This housing holds the motor of a 60 N m robot joint. Distances run rearward from its front face, where the bearing plate is clamped.

- Bearing plate: spigot 55.94 mm, 3 long.
- Arm link: bore 76, seat at 3, then a 61 mm opening. Six M4 screws pass on a 68 mm circle from 30°; two M2.5 screws at 0 and 180° end here.
- Stator: 55.94 by 24 mm, glued in from 3.5. The rotor runs 0.5 mm inside it.
- Rear bearing: 27 by 4 mm, from 27.2, sliding, with a 0.8 mm spring behind it.
- A 22.2 mm hub turns through the rear.
- Brake: face at 33. Three M2.5 screws at radius 25.5, at 35, 175 and 285°. Motor leads leave at radius 23.5, 232°.

Motor torque peaks at 1.3 N m. 500 a year.

The 0.5 mm air gap decides how this is made: stator bore and bearing seat must share one axis. Every inside diameter therefore gets smaller toward the rear, 56, 54, 27.03 and 24.2 mm, and one chucking from the front turns them all. The piece comes from 6061 bar.

A 1 mm ledge stops the stator at its depth. The bearing seat ends on a 1 mm lip, which carries the spring and clears the turning hub by 1 mm all round.

Outside, the can measures 60 mm. That leaves 2 mm of wall round the stator and 0.5 mm to the link's opening. The flange, 75.94 by 3 mm, is clamped between bearing plate and link, so the six M4 screws only pass through it. The two M2.5 screws are tapped into it and hold the module together on the bench.

The rear wall is 5 mm thick for the brake's threads, with a 6 mm hole for the leads. Seats are masked when it is anodised.

The part in OpenSCAD (millimetres):

```openscad
// Motor housing 60. Its front face lies at z = -27, and rearward is -z.

$fn = 180;
eps = 0.01;

clear = 4.5;     // clearance hole of an M4 screw
lead_in = 0.4;
slip = 0.03;     // off the radius of a spigot

cross = 10;      // width of the crossed-roller bearing
gear = 15;       // length of the strain-wave set
case_r = 38;
bolt_r = 34;     // screws that hold the module in its link
stator_r = 28;
stator_len = 24;
bearing_r = 13.5;

seat_r = bearing_r + slip / 2;
can_r = stator_r + 2;
post_r = stator_r - 2.5;
lead_r = stator_r - 4.5;

z_plate = -cross - gear;
z_flange = z_plate - 2;
z_seat = z_flange - 3;
z_stator = z_seat - 0.5 - stator_len;
z_wall = z_stator - 0.5;
z_back = z_wall - 5;

bearing_w = 4;
bolts = 6;
bolt_start = 30;
tie = 2.5;
tie_angles = [0, 180];
post = 2.5;      // screws of the board
post_angles = [35, 175, 285];
motor_lead_angle = 232;
lead_hole = 6;

function xy(p) = [p[0], p[1]];

// A profile with a 45 degree lead-in at each corner given as [r, z, size].
function eased(profile) =
    let (n = len(profile))
    [for (i = [0 : n - 1])
        let (p = profile[i])
        each len(p) > 2
            ? [for (q = [profile[(i + n - 1) % n], profile[(i + 1) % n]])
                let (way = xy(q) - xy(p))
                xy(p) + way * p[2] / norm(way)]
            : [p]];

module around(r, angles) {
    for (a = angles)
        rotate([0, 0, a])
            translate([r, 0, 0])
                children();
}

// Holes rearward from the flange's front face.
module flange_holes(angles, d, depth) {
    around(bolt_r, angles)
        translate([0, 0, z_flange - depth])
            cylinder(d = d, h = depth + eps);
}

// Holes forward from the back face.
module back_holes(r, angles, d, depth) {
    around(r, angles)
        translate([0, 0, z_back - eps])
            cylinder(d = d, h = depth + eps);
}

module motor_housing_profile() {
    polygon(eased([
        [stator_r, z_flange, lead_in],
        [case_r - slip, z_flange],
        [case_r - slip, z_seat, lead_in],
        [can_r, z_seat],
        [can_r, z_back, lead_in],
        [bearing_r - 1.4, z_back],
        [bearing_r - 1.4, z_wall - bearing_w],
        [seat_r, z_wall - bearing_w],
        [seat_r, z_wall, 0.3],
        [stator_r - 1, z_wall],
        [stator_r - 1, z_stator],
        [stator_r, z_stator]
    ]));
}

module motor_housing_holes() {
    flange_holes([for (k = [0 : bolts - 1]) bolt_start + 360 * k / bolts], clear, 3.5);
    flange_holes(tie_angles, tie, 4.2);
    back_holes(post_r, post_angles, post, 6);
    back_holes(lead_r, [motor_lead_angle], lead_hole, 5.5);
}

difference() {
    rotate_extrude() motor_housing_profile();
    motor_housing_holes();
}
```
